A small servo motor turns a robot's tool through toothed belts. This is the pulley on the motor.

Distances run from the motor's mounting face along its shaft. The shaft is 8 mm thick and 25 mm long, with a 3 mm key from 9 to 23 mm. A 3 mm mounting plate lies against the face, and a casting's floor crosses at 27 mm. The belt is a 3 mm pitch GT type, 12 mm wide, with its middle at 17.5 mm. It drives an 80-tooth pulley, and the stage must reduce 4:1.

Peak torque is 1.07 N m, reversing at every cycle. Two rings, bore 15.5 mm and 1 mm thick, will be pressed on beside the teeth to guide the belt. The pulley must not creep along the shaft. One per robot, 1,500 a year.

Reducing 4:1 to 80 teeth gives 20 teeth. At their pitch radius of 9.55 mm, 1.07 N m pulls the belt with 112 N.

I turn the pulley from toothed 6061 bar, so the teeth are there before the lathe starts, and anodise it against wear. The toothed part is 13 mm wide for the 12 mm belt. On both sides the teeth are turned away to a hub of 15.54 mm, a 0.04 mm press fit for the rings. The tooth roots measure 16 mm, so each ring seats against the tooth ends.

The key carries the reversing torque. An M3 set screw only holds the height. It sits opposite the key, in the longer hub toward the motor, where 3.8 mm of wall gives it thread. The pulley spans 4 to 25.5 mm from the face, clear of plate and floor.

The part in build123d (millimetres):

```python
"""Roll pulley."""

from functools import cache
from math import cos, pi, radians, sin, tan
from build123d import *

UP = (Align.CENTER, Align.CENTER, Align.MIN)
PRESS = 0.04
MOTOR_100 = dict(frame=40, length=112, flange=5, bolts=46, screw=4, pilot=30, shaft=8, out=25, cap=22, brake=26, key=(3, 14, 1.8))  # this frame is sold with a 3 mm key in its 8 mm shaft
GT3 = dict(pitch=3, cord=0.38, back=1.27, radius=0.85, depth=1.17, edge=0.25)
GT5 = dict(pitch=5, cord=0.57, back=1.88, radius=1.44, depth=1.97, edge=0.42)
FLANK_ANGLE = 6
LIFT_BELT = dict(form=GT3, teeth=(32, 54), length=306, width=9)
ROLL_BELT = dict(form=GT3, teeth=(20, 80), length=285, width=12)
COUNTER_BELT = dict(form=GT5, teeth=(16, 54), length=475, width=20)
SMALL_HUB = 15.5
COUNTER_KEY = (3, 32)


def rounded(corners):
    """A polygon of (x, y, radius) corners."""
    with BuildSketch() as shape:
        Polygon(*[c[:2] for c in corners], align=None)
        for x, y, radius in corners:
            if radius:
                fillet(shape.vertices().sort_by_distance((x, y, 0))[0], radius)
    return shape.sketch


def oblong(x0, x1, half, radius, y=0.0):
    return rounded([(x0, y - half, radius), (x1, y - half, radius), (x1, y + half, radius), (x0, y + half, radius)])


def rise(sketch, z0, z1, draft=0.0, mode=Mode.ADD):
    """Extrudes a sketch from one height to another; with draft it narrows on the way."""
    solids = [Solid.extrude(Pos(0, 0, z0) * face, (0, 0, z1 - z0)) for face in sketch.faces()]
    if draft:
        start = Plane((0, 0, z0), z_dir=(0, 0, z1 - z0))
        solids = [s.draft([f for f in s.faces() if f.bounding_box().size.Z > 1e-3], start, draft) for s in solids]
    add(solids, mode=mode)


def turned(profile, at=(0, 0), mode=Mode.ADD):
    """Revolves a closed row of (radius, z) about an upright axis."""
    face = Face(Wire.make_polygon([(at[0] + r, at[1], z) for r, z in profile]))
    revolve(face, Axis((*at, 0), (0, 0, 1)), mode=mode)


def holes(places, d, z0, z1, plane=Plane.XY):
    """Holes of one size between two heights over a plane."""
    with Locations(*[plane * Pos(x, y, min(z0, z1)) for x, y in places]):
        Cylinder(d / 2, abs(z1 - z0), align=UP, mode=Mode.SUBTRACT)


def leaning(height, draft):
    return height * tan(radians(draft))


def tip_radius(form, teeth):
    return round(teeth * form["pitch"] / pi / 2 - form["cord"], 2)


@cache
def rim_outline(pitch, teeth):
    """The section of a pulley bar: round grooves with slightly open flanks, and rounded tips."""
    form = {GT3["pitch"]: GT3, GT5["pitch"]: GT5}[pitch]
    tip, r, flank = tip_radius(form, teeth), form["radius"], radians(FLANK_ANGLE)
    root = tip - form["depth"]
    x, y = root + r * (1 - sin(flank)), r * cos(flank)
    mouth = y + leaning(tip + 1 - x, FLANK_ANGLE)
    with BuildSketch() as groove:
        with BuildLine():
            ThreePointArc((x, y), (root, 0), (x, -y))
            Polyline((x, -y), (tip + 1, -mouth), (tip + 1, mouth), (x, y))
        make_face()
    with BuildSketch() as rim:
        Circle(tip)
        with PolarLocations(0, teeth):
            add(groove.sketch, mode=Mode.SUBTRACT)
        fillet(rim.vertices().filter_by(lambda v: Vector(v).length > tip - 0.01), form["edge"])
    return rim.sketch


def toothed(form, teeth, z0, z1):
    rise(rim_outline(form["pitch"], teeth), z0, z1)


SET_SCREW_OUT, PULLEY_KEYWAY = 3.8, 1.4  # a set screw stands this far beyond the teeth
LIFT_HALF, ROLL_HALF, COUNTER_HALF = (drive["width"] / 2 + 0.5 for drive in (LIFT_BELT, ROLL_BELT, COUNTER_BELT))
ROLL_PULLEY = dict(form=ROLL_BELT["form"], teeth=ROLL_BELT["teeth"][0], half=ROLL_HALF, hub=SMALL_HUB, ends=(-8, 13.5), shaft=MOTOR_100["shaft"], screw=3)


def small_pulley(form, teeth, half, hub, ends, shaft, screw):
    """Its belt's middle is z = 0, and z runs toward the motor; a guide ring is pressed on at each side. A key drives it; on a motor, a set screw across from the key holds its height."""
    r, (low, top) = (hub + PRESS) / 2, ends
    with BuildPart() as pulley:
        turned([(0, low), (r - 0.3, low), (r, low + 0.3), (r, top - 0.3), (r - 0.3, top), (0, top)])
        toothed(form, teeth, -half, half)
        holes([(0, 0)], shaft, low, top)
        rise(oblong(0, shaft / 2 + PULLEY_KEYWAY, COUNTER_KEY[0] / 2, 0), low, top, mode=Mode.SUBTRACT)
        if screw:
            holes([(0, half + SET_SCREW_OUT)], screw, -hub, 0, Plane.YZ)
    return pulley.part


result = small_pulley(**ROLL_PULLEY)
```
